A floor robot of about 600 g rolls on two free wheels at the back. Please design that wheel. It turns on a fixed steel pin, 2 mm thick, whose axis is 12 mm above the floor. The arch around it has a radius of 13.5 mm about the pin and is 9.6 mm wide at the pin's height.

The wheel follows wide curves at 0.17 m/s, over hard floors with dust and hair. If a hand leans on the robot right above it, it takes up to 105 N. It mustn't mark the floor or rub its rim on the arch.

Two go in each robot, so the yearly number is 600,000.

Nothing drives or brakes this wheel, so it needs no tyre, and plain ABS will do in one piece. The pin's height makes it 24 mm across, which leaves 1.5 mm to the arch.

It is 8 wide, with a hub 8.8 long. The hub stands 0.4 proud on each side, so it meets the arch before the rim can. About 0.4 of side play remains each way. The bore is 2.2 on the 2 mm pin.

Only the middle 2 mm of the tread is at full diameter. From there it falls towards rounded edges, so the wheel turns easily in a curve.

A 1.2 mm web joins the 5 mm hub to the rim, which is at most 2 mm thick. Under 105 N the web carries about 105/(1.2 x 5) = 18 MPa at the hub, and the bore 105/(2 x 8.8) = 6 MPa. The mould parts through the web, and both sides draw freely.

The model, in OpenSCAD:

```openscad
// Rear wheel.

$fn = 96;

WALL = 1.8;
RIB = 1.2;
PLAY = 0.2;
SHAFT = 2;
HUB_D = 4.4;
RUN_BORE = SHAFT + PLAY;
REAR_D = 24;
REAR_W = 8;

eps = 0.01;
arc_steps = 16;

function unit(v) = v / norm(v);

// Points of an arc of radius r that rounds corner c between a and b.
function arc(a, c, b, r) =
    let (
        u = unit(a - c),
        v = unit(b - c),
        h = acos(u * v) / 2,
        centre = c + unit(u + v) * r / sin(h),
        start = c + u * r / tan(h) - centre,
        from = atan2(start.y, start.x),
        sweep = sign(u.y * v.x - u.x * v.y) * (180 - 2 * h)
    )
    [for (i = [0 : arc_steps])
        let (t = from + sweep * i / arc_steps)
        centre + r * [cos(t), sin(t)]];

function xy(c) = [c.x, c.y];

// An outline through corners; a third number rounds that corner.
module outline(corners) {
    n = len(corners);
    polygon([for (i = [0 : n - 1])
        let (c = corners[i])
        each len(c) == 3
            ? arc(xy(corners[(i + n - 1) % n]), xy(c), xy(corners[(i + 1) % n]), c[2])
            : [c]]);
}

// Revolves a profile of (radius, z) about the z axis.
module turned(profile) {
    rotate_extrude() outline(profile);
}

// A round hole, d across, with a lead-in chamfer at its lower mouth.
module hole(d, mouth, end, lead) {
    translate([0, 0, mouth - eps])
        cylinder(d = d, h = end - mouth + 2 * eps);
    translate([0, 0, mouth - eps])
        cylinder(r1 = d / 2 + lead + eps, r2 = d / 2, h = lead + eps);
}

half = REAR_W / 2;
rim = REAR_D / 2;
hub = HUB_D / 2 + 0.3;
side = [
    [0, half + 0.4],
    [hub, half + 0.4],
    [hub + 0.1, RIB / 2, 0.5],
    [rim - WALL - 0.2, RIB / 2, 0.5],
    [rim - WALL, half],
    [rim - 0.5, half, 0.8]
];
other_side = [for (i = [len(side) - 1 : -1 : 0])
    let (c = side[i])
    len(c) == 3 ? [c.x, -c.y, c[2]] : [c.x, -c.y]];

difference() {
    turned(concat(side, [[rim, 1], [rim, -1]], other_side));
    hole(RUN_BORE, -half - 0.4, half + 0.4, lead = 0.2);
}
```
